When a heavy patient sits on the edge of a scissor-lift table, one side of the scissor wants to sink further than the other. This part ties the two arms together so that they stay level. 60 a year.
- Two parallel arms, steel plates 10 mm thick, with 430.8 mm between their inner faces.
- It joins them 320 mm from their lower pivots, where each arm is 76 mm deep. A 20 mm shaft crosses 110 mm further along.
- Torque between the arms: 1.7 kN m at worst.
- One arm may lead the other by 0.5° at most.
- Joined for good, and painted afterwards with the arms.

Stiffness in torsion calls for a closed section, and stock box section is the cheapest one: 100 x 60 x 4 mm mild steel, sawn square to 430.8 mm and welded all round to both arms.

Its wall encloses 96 x 56 = 5,376 mm², which gives a torsion constant of 4 x 5,376² x 4/304 = 1.52 million mm⁴. Under 1.7 kN m it twists 1,700,000 x 431/(80,000 x 1,520,000) = 0.006 rad, or 0.35°. A solid 40 mm bar weighs about as much and would twist six times further.

The shear stress is 1,700,000/(2 x 5,376 x 4) = 40 MPa, so the weld can be a light one.

The long side lies along the arms. The 60 mm side then leaves about 8 mm of plate above and below for the fillet, and the crossing shaft stays 50 mm clear. One 5 mm hole in the middle of a broad face lets hot air out while the last weld is closed.

CAD program (FreeCAD, mm):

```python
"""Torque tube."""

import FreeCAD as App
import Part
from FreeCAD import Vector

TRACK_IN = 240
SCISSOR_T = 10
TORQUE_TUBE = (100, 60, 4)
VENT_D = 5
Y = Vector(0, 1, 0)

OUTER_Y = TRACK_IN - 2.3 - SCISSOR_T
INNER_Y = OUTER_Y - 2.3 - SCISSOR_T


def rounded_bar(width, height, radius):
    """A bar along z, centred on the origin, with its long edges rounded."""
    bar = Part.makeBox(width, height, 2 * INNER_Y, Vector(-width / 2, -height / 2, -INNER_Y))
    long_edges = [e for e in bar.Edges if abs(e.CenterOfMass.z) < 0.001]
    return bar.makeFillet(radius, long_edges)


def make_torque_tube():
    width, height, wall = TORQUE_TUBE
    tube = rounded_bar(width, height, 2 * wall)
    tube = tube.cut(rounded_bar(width - 2 * wall, height - 2 * wall, wall))
    vent = Part.makeCylinder(VENT_D / 2, wall, Vector(0, height / 2, 0), -Y)
    return tube.cut(vent)


result = make_torque_tube()
Part.show(result)
```
